The small electronics cabinet at the rover's tail still lacks its rear wall. The cabinet is a three-sided shell of 2 mm aluminium sheet, welded to a base and closed by a welded top.

Between the shell's side walls the opening is 220 mm wide. It is 297 mm high, from the base's upper face to the underside of the top. The wall should end flush with the shell's rear edges.

Inside sit a safety relay with its radio receiver, and aerial leads. They give off a few watts, and the sun heats the box from outside, so warm air needs a way out. Fingers must stay out. The units tolerate dust; the wall carries no load beyond its own weight and driving shocks. Four a year.

Nothing loads this wall, so it can match its neighbours: 2 mm 5052-H32, which welds to the shell with equal heat on both sides. The plate is 220 x 297 mm and lies between the side walls, flush with their edges, so the seams run along the corners where they are easy to reach.

For the heat I cut six horizontal slots, 120 x 5 mm, at a 16 mm pitch about mid-height. Together they open some 36 cm2. A width of 5 mm keeps fingers out, and the 11 mm bars between them stay stiff enough in 2 mm sheet. Louvres would shed more dust, but they need a forming tool, and the units inside tolerate dust.

Outline and slots come from one laser program, with no bends. Paint follows after welding.

The part in CadQuery (millimetres):

```python
"""Cabinet back, where it stands on the rover: x points forward, z up, and the origin lies on the ground under the rocker pivots.

The shell's rear edges are at x = -462, the base's upper face at z = 879.
"""

import cadquery as cq

HULL_Z = (528, 872)
DECK_T = 4
DECK_Z = HULL_Z[1] + DECK_T
SKIN = 2
CABINET_X = (-462, -330)
CABINET_Y = 112
CABINET_TOP = 1178
CABINET_BASE_T = 3

low, high = DECK_Z + CABINET_BASE_T, CABINET_TOP - SKIN
back = (
    cq.Workplane("YZ", origin=(CABINET_X[0], 0, (low + high) / 2))
    .rect(2 * (CABINET_Y - SKIN), high - low)
    .rarray(1, 16, 1, 6)
    .slot2D(120, 5)  # vents
    .extrude(SKIN)
)

result = back
```
